Two of these per robot, 6,000 a year, carry drive from a belt pulley into a greased reducer at up to 5,535 rpm and about 5 N m. Along the axis from the reducer's output face, its input hub has a 14 mm bore with a 5 mm keyway from -25 to -6 mm, with an M5 thread at the bottom; the pulley has a 14 mm bore with the same keyway from 14 to 34 mm, and between them lies a plate with a 20 mm hole from -5 to 13 mm that must not be touched. The shaft is plugged in after the joint is closed, and has to come out again from the pulley's side.

Since everything is fitted from one side, a single long M5 screw should draw pulley, shaft and hub together. The shaft is therefore hollow, with a 5.5 mm bore, and has a 19 mm collar from -6 to 14 mm for both neighbours to seat on. The collar clears the plate's hole by 0.5 mm all round.

Both journals are 0.03 mm under 14 mm, so they slide in by hand. The outer end stops at 33 mm, 1 mm inside the pulley, so the screw's washer presses on the pulley and not on the shaft.

Each journal has a seat for a 5 x 5 x 14 key. At 5 N m the key carries 714 N on about 9 x 2 mm, or 40 MPa, which C45 bears easily. The shaft is turned and drilled from both ends, its key seats are milled, and it is blackened.

The model, in CadQuery:

```python
"""Input shaft."""

import cadquery as cq

CLEAR = {3: 3.4, 4: 4.5, 5: 5.5, 6: 6.6, 8: 9, 10: 12}
FIT = 0.03
HUB_IN = 57
HUB_OUT = 67
MOTOR_SHAFT = 14
MOTOR_SHOULDER = 7
HUB_L = 20
KEY_W = 5
KEY_L = 14
KEY_AT = 17
CLAMP_T = 3


def shaft_r(d):
    """The radius of what slides into a bore of size d."""
    return (d - FIT) / 2


INPUT_PLUG, INPUT_COLLAR, INPUT_SHOULDER, KEY_DEPTH = (-24, -6), 19, HUB_OUT + CLAMP_T + 1 - HUB_IN, 3
INPUT_END, INPUT_KEYS = INPUT_SHOULDER + HUB_L - 1, (sum(INPUT_PLUG) / 2, INPUT_SHOULDER + KEY_AT - MOTOR_SHOULDER)

collar = (
    cq.Workplane("XY", origin=(0, 0, INPUT_PLUG[1]))
    .circle(INPUT_COLLAR / 2)
    .extrude(INPUT_SHOULDER - INPUT_PLUG[1])
    .edges("%CIRCLE")
    .chamfer(0.3)
)

parallel_keys = (
    cq.Workplane("YZ", origin=(MOTOR_SHAFT / 2 - KEY_DEPTH, 0, 0))
    .pushPoints([(0, z) for z in INPUT_KEYS])
    .slot2D(KEY_L, KEY_W, 90)
    .extrude(KEY_W)
)

shaft = (
    cq.Workplane("XY", origin=(0, 0, INPUT_PLUG[0]))
    .circle(shaft_r(MOTOR_SHAFT))
    .extrude(INPUT_END - INPUT_PLUG[0])
    .edges("%CIRCLE")
    .chamfer(0.5)
    .union(collar)
    .faces(">Z")
    .workplane(origin=(0, 0, INPUT_END))
    .hole(CLEAR[5])
    .cut(parallel_keys)
)

result = shaft
```
